- The sliding block in the base-axis stop of a heavy robot. It lets the axis turn half a turn each way before it stops. 300 a year.
- Datum: the middle of the slide, on its ledge. Two rails stand 48 mm apart; each has a recess 8 mm deep and 16 mm high along its foot.
- A dog 50 mm wide pushes the block from either side. Its underside is 58 mm above the ledge, and it must reach the middle of the slide before the stop acts.
- Abutments stand 128 mm each side of the middle and are 55 mm high.
- A crushable cup, 30 mm across and 69 mm long with an M6 screw, sits on each end of the block. In a runaway it folds by 39 mm at about 170 kN.

The dog pushes high and the cup pushes back low, so the block is really a lever. I keep the post 30 mm long in the direction of travel. With a 69 mm cup it can move 128 - 15 - 69 = 44 mm, and the dog needs 25 + 15 = 40.

The post stands 74 mm high, so the dog meets it over 16 mm, centred 26 mm above the cup's axis at 40. That makes 170 × 0.026 = 4.4 kN m. A foot 76 mm long holds this with 58 kN at its heel, and still stops 7 mm short of the abutment when the cup is folded. It reaches 7 mm under each rail.

Across the M6 hole the post sees about 710 MPa, which may pass the yield of quenched and tempered 42CrMo4 in this thickness. I accept that for a rare runaway, but it must be proved on a press. The piece is sawn from flat bar and milled round the post. One through thread serves both cups.

The model, in CadQuery:

```python
"""Stop pin."""

import cadquery as cq

BUFFER_D = 30
TAPPED_D = 6  # threads are drawn at their major diameter

STOP_LEDGE = 190
GUIDE_GAP = 48
DOG = (-324, 25, 248, 276)
STOP_PLAY, STOP_FOOT, STOP_WIDTH = 0.2, (76, 8, 16), 30  # the foot's length, and the depth and height of the recess in each rail
STOP_HEIGHT, BUFFER_HEIGHT = DOG[2] + 16 - STOP_LEDGE, DOG[2] - 3 - BUFFER_D / 2 - STOP_LEDGE
STOP_POST, STOP_CORNER, STOP_SOLE = (STOP_WIDTH, GUIDE_GAP - 2 * STOP_PLAY), 2, (STOP_FOOT[0], GUIDE_GAP + 2 * STOP_FOOT[1] - 2)

post = cq.Workplane("XY").rect(*STOP_POST).extrude(STOP_HEIGHT).edges("|Z").fillet(STOP_CORNER)
buffer_hole = (
    cq.Workplane("YZ", origin=(-STOP_WIDTH / 2, 0, BUFFER_HEIGHT))
    .circle(TAPPED_D / 2)
    .extrude(STOP_WIDTH)
)

pin = (
    cq.Workplane("XY")
    .rect(*STOP_SOLE)
    .extrude(STOP_FOOT[2] - STOP_PLAY)
    .union(post)
    .cut(buffer_hole)
)

result = pin
```
